- Closes a motor's cable socket whenever no plug is fitted, and must stay with the motor when it is off.
- Datum: top of the socket's flange, which is 39 mm square.
- Socket: a neck 29 mm across and 1.8 mm high, then a plain shell 30 mm across up to 17.5 mm.
- Pushed on and pulled off by hand, perhaps with oily gloves.
- Must keep out dust and water jets; coolant and oil are about.
- Nothing may stand more than 30 mm above the flange.
- 40,000 a year, for a product where price matters.

A cap that seals by stretch and cannot get lost is best made as one soft piece. It is moulded in NBR, which stands oil: cap, pull tab, strap and neck ring together.

- **Grip:** the bore is 29.3 mm on a 30 mm shell, a stretch of about 2%. The skirt covers 13 mm of the shell and is about 2.4 mm thick.
- **Top:** it rests on the shell's end and stands 19.5 mm above the flange.
- **Tab and brim:** a tab 8 mm wide reaches 26 mm from the axis, past the 39 mm brim, so gloved fingers can find it.
- **Tether:** a 1.5 mm thick ring with a 28.3 mm bore stretches over the shell and settles in the 1.8 mm neck. A bowed strap, 8 mm wide, joins it to the cap.

The part in build123d (millimetres):

```python
"""Dust cap. Soft cap with a pull tab; its strap ends in a ring round the socket's neck. Z = 0 is the socket flange's top."""

from build123d import *

SOCKET_FLANGE_T = 2.5
SHELL_D = 30
SHELL_H = 20
NECK_D = 29
CAP_D, CAP_STRETCH, CAP_H, BRIM_D, BRIM_T = 34, 0.7, 15, 39, 2
TAB_W, TAB_REACH, STRAP_W, STRAP_T, STRAP_REACH = 8, 26, 8, 1.5, 27


def ring(points, blends=(), radius=1.2):
    """The solid that a (radius, z) outline sweeps about Z, with the corners numbered in blends rounded."""
    with BuildPart() as part:
        with BuildSketch(Plane.XZ) as outline:
            with BuildLine():
                Polyline(*points, close=True)
            make_face()
            if blends:
                fillet([outline.vertices().sort_by_distance((*points[k], 0))[0] for k in blends], radius)
        revolve(axis=Axis.Z)
    return part.part


def tube(inner, outer, start, end):
    return ring([(inner / 2, start), (outer / 2, start), (outer / 2, end), (inner / 2, end)])


top = SHELL_H - SOCKET_FLANGE_T + BRIM_T
grip = (SHELL_D - CAP_STRETCH) / 2
with BuildPart() as part:
    add(ring([(0, top), (13.5, top), (14, top - 0.4), (15.5, top - 0.4), (16, top), (BRIM_D / 2, top), (BRIM_D / 2, top - BRIM_T), (CAP_D / 2, top - BRIM_T),
              (CAP_D / 2, top - CAP_H), (grip + 0.6, top - CAP_H), (grip, top - CAP_H + 1), (grip, top - BRIM_T), (0, top - BRIM_T)], blends=(5, 7), radius=0.6))
    add(tube(NECK_D - CAP_STRETCH, CAP_D, 0, STRAP_T))
    with BuildSketch(Plane.XY.offset(top - BRIM_T)):
        with Locations((TAB_W - TAB_REACH, 0)):
            SlotOverall(2 * TAB_W, TAB_W)
    extrude(amount=STRAP_T)
    high = top - BRIM_T + STRAP_T
    with BuildSketch(Plane.XZ):
        with Locations((0, high / 2)):
            RectangleRounded(2 * STRAP_REACH, high, 8)
            RectangleRounded(2 * (STRAP_REACH - STRAP_T), high - 2 * STRAP_T, 8 - STRAP_T, mode=Mode.SUBTRACT)
        split(bisect_by=Plane.YZ.offset(CAP_D / 2 - 1))
    extrude(amount=STRAP_W / 2, both=True)

result = part.part
```
